- Turns a robot arm through a right angle, from the elbow joint's output to the forearm, with wires running inside.
- Datum: centre of the joint-side mouth; z points out of it along the elbow axis.
- Joint output: spigot 105.96 mm in diameter, 12 mm long. It has ten radial M4 threads at z = −6, at ±24, 58, 92, 126 and 160° from +x.
- Forearm: its axis runs along +x at z = −67, and its mouth lies at x = 72. Spigot 79.96 mm, 11.7 mm long, with eight radial M4 threads 6 mm inside the mouth, at ±28, 71, 114 and 157° from −z. Behind the spigot a collar 89.4 mm in diameter seats on the mouth.
- Rubber bands 12 mm wide cover both rings of threads, on seats of 114 and 88 mm.
- The elbow's housing, 116 mm in diameter, turns 1.5 mm above the datum.
- Torque about the elbow axis: 108 N m rated, 150 N m peak from the motor, and up to 280 N m when the brake catches the arm and slips.
- Splashed with water and coffee; in full view.
- 6,000 a year.

Two round sockets at right angles, 116 and 90 mm outside, have to be joined by a smooth, hollow curve. At 6,000 a year a gravity die pays. A sand core forms the curved, narrowing room in one piece. The metal is A356, powder coated.

The wall is 6.2 mm. That leaves cast rooms of 103.6 and 77.6 mm, so when the sockets are turned to 106 and 80 mm, a 1.2 mm shoulder remains in each. Both sockets are 12 mm deep. The joint's spigot stops on its shoulder; the forearm's ends 0.3 mm short of it, as its collar stops on the mouth.

Under the bands' seats the wall is 4 mm. The countersinks take 2.5 mm of it and hide the screw heads below the rubber. At the brake's 280 N m each of the ten joint-side screws carries 280 / (10 × 0.053) = 528 N. Bending at the forearm socket is about 13 MPa before the screw holes are counted, so casting and machining set the wall, not strength.

The part in CadQuery (millimetres):

```python
"""Elbow bend."""

from math import cos, radians, sin
import cadquery as cq

UPPER_OFFSET = 138
FOREARM_OFFSET = 7
CLEAR = {2: 2.4, 3: 3.4, 4: 4.5, 6: 6.6, 8: 9}
SUNK_HEAD, SUNK = 2.24, 0.25  # ISO 10642 head over thread size; how far the head lies under the face
LEAD = 0.5  # lead-in chamfer
BAND = 1


class LargeSeam:
    radius, spigot, land, screw = 58, 53, 12, 4
    angles = [side * (24 + 34 * k) for side in (1, -1) for k in range(5)]


class MiddleSeam:
    radius, spigot, land, screw = 45, 40, 12, 4
    angles = [side * (28 + 43 * k) for side in (1, -1) for k in range(4)]


class Large:
    mouth = 64


BEND_DROP, BEND_REACH, BEND_WALL = UPPER_OFFSET - FOREARM_OFFSET - Large.mouth, 72, 6.2


def polar(r, angle):
    return r * cos(radians(angle)), r * sin(radians(angle))


def ring(inner, outer, low, high):
    return [(inner, low), (outer, low), (outer, high), (inner, high)]


def turned(profile):
    return cq.Workplane("XZ").polyline(profile).close().revolve(360, (0, 0), (0, 1))


def sideways(body, x, z=0):
    """The body moved to x, with its z axis turned to point along +x."""
    return body.rotate((0, 0, 0), (0, 1, 0), 90).translate((x, 0, z))


def socket_cut(seam):
    """What is machined away at a socket: the bore, the flat ring's land and the screw holes."""
    cut = turned([(0, 0), (seam.spigot + LEAD, 0), (seam.spigot, -LEAD), (seam.spigot, -seam.land), (0, -seam.land)])
    cut = cut.union(turned(ring(seam.radius - BAND, seam.radius + 1, -seam.land, 0)))
    head, hole = SUNK_HEAD * seam.screw / 2 + SUNK, CLEAR[seam.screw] / 2
    screw = turned([(0, 0.5), (head + 0.5, 0.5), (hole, hole - head), (hole, -6), (0, -6)])
    screw = sideways(screw, seam.radius - BAND, -seam.land / 2)
    for angle in seam.angles:
        cut = cut.union(screw.rotate((0, 0, 0), (0, 0, 1), angle))
    return cut


def bend_form(inset, past):
    """A quarter turn that narrows from the elbow's seam to the forearm's, and runs on past both mouths."""
    large, small = LargeSeam.radius, MiddleSeam.radius
    x, z = BEND_REACH - MiddleSeam.land, -LargeSeam.land
    sections = []
    for angle in range(0, 91, 15):
        c, n = polar(1, angle)
        inner, outer = [
            cq.Vector(x - (x - side * large) * c, 0, z - (BEND_DROP + z - side * small) * n) for side in (1, -1)
        ]
        across = inner - outer
        plane = cq.Plane((inner + outer) * 0.5, across, cq.Vector(across.z, 0, -across.x))
        sections.append(cq.Workplane(plane).circle(across.Length / 2 - inset))
    form = cq.Workplane(obj=cq.Solid.makeLoft([section.val() for section in sections]))
    # the first section faces down, the last one along +x
    return form.union(sections[0].extrude(-(LargeSeam.land + past))).union(
        sections[-1].extrude(MiddleSeam.land + past)
    )


result = (
    bend_form(0, 0)
    .cut(bend_form(BEND_WALL, 1))
    .cut(socket_cut(LargeSeam))
    .cut(sideways(socket_cut(MiddleSeam), BEND_REACH, -BEND_DROP))
)
```
